Design the handle that turns a butterfly valve's stem by a quarter turn, clockwise to shut. It points along the pipe when open.

Use the stem axis and the stem's shoulder as datums; the handle's back rests on that shoulder. Above it the stem is 12.9 mm round with flats 9.92 mm apart, parallel to the pipe when open, and ends at 18.5 mm. A 22.2 mm washer and an M5 screw on top must clamp the handle, not the stem.

The body's painted flat lies 1 mm below the shoulder. Two 4 mm hardened pins stand out of it to 4 mm above the shoulder, 13.5 mm either side of the stem along the pipe. They must stop the handle at open and shut, 90° apart.

Neighbouring pipes limit the swing to 60 mm from the stem axis. The drive and its stops must bear 16 N m at worst. It gets hot-water washing and our green paint. We need 200 a year.

A short, thick handle in 6061-T6 aluminium is light and easily milled from flat bar. It is then painted, with the drive hole and the slots masked: a coat there would take up the play on the stem and shorten the travel.

The tip is 52 mm from the stem axis, which leaves 7 mm to the neighbouring pipe as it swings. The handle is 19 mm thick, 0.5 mm more than the stem's length, so the washer bears on it.

The 10 × 13 mm drive hole goes right through for the broach. On the 9.92 mm flats it leaves 0.08 mm of play.

Two arc slots in the back, 4.6 mm wide and 5 mm deep, run over the pins with 1 mm to spare above them. Their ends give exactly 90° of travel. At 16 N m each pin pushes with 593 N, or 37 MPa on 4 × 4 mm of slot end. The 34 mm hub hides the slots and leaves a 1.2 mm rim outside them.

The arm is 16.5 mm wide and joins the hub with 12 mm radii, which a cutter can follow.

CAD program (FreeCAD, mm):

```python
"""Lever. Back at z = 0, arm toward +y."""

import FreeCAD as App
import Part
from FreeCAD import Vector
import math

PIN_D = 4
STOP_R = 13.5                                 # stop pin, from the stem's axis: under the hub
LEVER_T, LEVER_L, ARM_W, HUB_D, BLEND_R, TIP_R, LEVER_EDGE = 19, 52, 16.5, 34, 12, 1, 0.4
DRIVE_W, DRIVE_L = 10, 13                     # broached hole
SLOT_W, SLOT_DEPTH = 4.6, 5                   # arc slots for the stop pins
TRAVEL = 90
SLOT_START = 90 + math.degrees((SLOT_W - PIN_D) / 2 / STOP_R)
SLOT_ARC = TRAVEL - 2 * (SLOT_START - 90)


def polar(r, angle):
    return Vector(r * math.cos(math.radians(angle)), r * math.sin(math.radians(angle)), 0)


x = ARM_W / 2
y = math.sqrt((HUB_D / 2) ** 2 - x ** 2)      # where the arm meets the hub
hub = Part.Arc(Vector(-x, y, 0), Vector(0, -HUB_D / 2, 0), Vector(x, y, 0)).toShape()
arm = Part.makePolygon([Vector(x, y, 0), Vector(x, LEVER_L, 0), Vector(-x, LEVER_L, 0), Vector(-x, y, 0)])
lever = Part.Face(Part.Wire([hub] + arm.Edges)).extrude(Vector(0, 0, LEVER_T))

upright = [e for e in lever.Edges if e.BoundBox.ZLength > LEVER_T / 2]
lever = lever.makeFillet(BLEND_R, [e for e in upright if e.CenterOfMass.y < HUB_D / 2])
upright = [e for e in lever.Edges if e.BoundBox.ZLength > LEVER_T / 2]
lever = lever.makeFillet(TIP_R, [e for e in upright if e.CenterOfMass.y > LEVER_L - 0.01])
lever = lever.makeChamfer(LEVER_EDGE, [e for e in lever.Edges if e.BoundBox.ZLength < LEVER_T / 2])

r_in, r_out = STOP_R - SLOT_W / 2, STOP_R + SLOT_W / 2
slot_mid, slot_end = SLOT_START + SLOT_ARC / 2, SLOT_START + SLOT_ARC
tip_start = polar(STOP_R, SLOT_START) + polar(SLOT_W / 2, SLOT_START - 90)
tip_end = polar(STOP_R, slot_end) + polar(SLOT_W / 2, slot_end + 90)
slot = Part.Face(Part.Wire([
    Part.Arc(polar(r_out, SLOT_START), polar(r_out, slot_mid), polar(r_out, slot_end)).toShape(),
    Part.Arc(polar(r_out, slot_end), tip_end, polar(r_in, slot_end)).toShape(),
    Part.Arc(polar(r_in, slot_end), polar(r_in, slot_mid), polar(r_in, SLOT_START)).toShape(),
    Part.Arc(polar(r_in, SLOT_START), tip_start, polar(r_out, SLOT_START)).toShape(),
])).extrude(Vector(0, 0, SLOT_DEPTH))
for side in (0, 180):
    lever = lever.cut(slot.rotated(Vector(0, 0, 0), Vector(0, 0, 1), side))

lever = lever.cut(Part.makeBox(DRIVE_W, DRIVE_L, LEVER_T, Vector(-DRIVE_W / 2, -DRIVE_L / 2, 0)))

result = lever
Part.show(result)
```
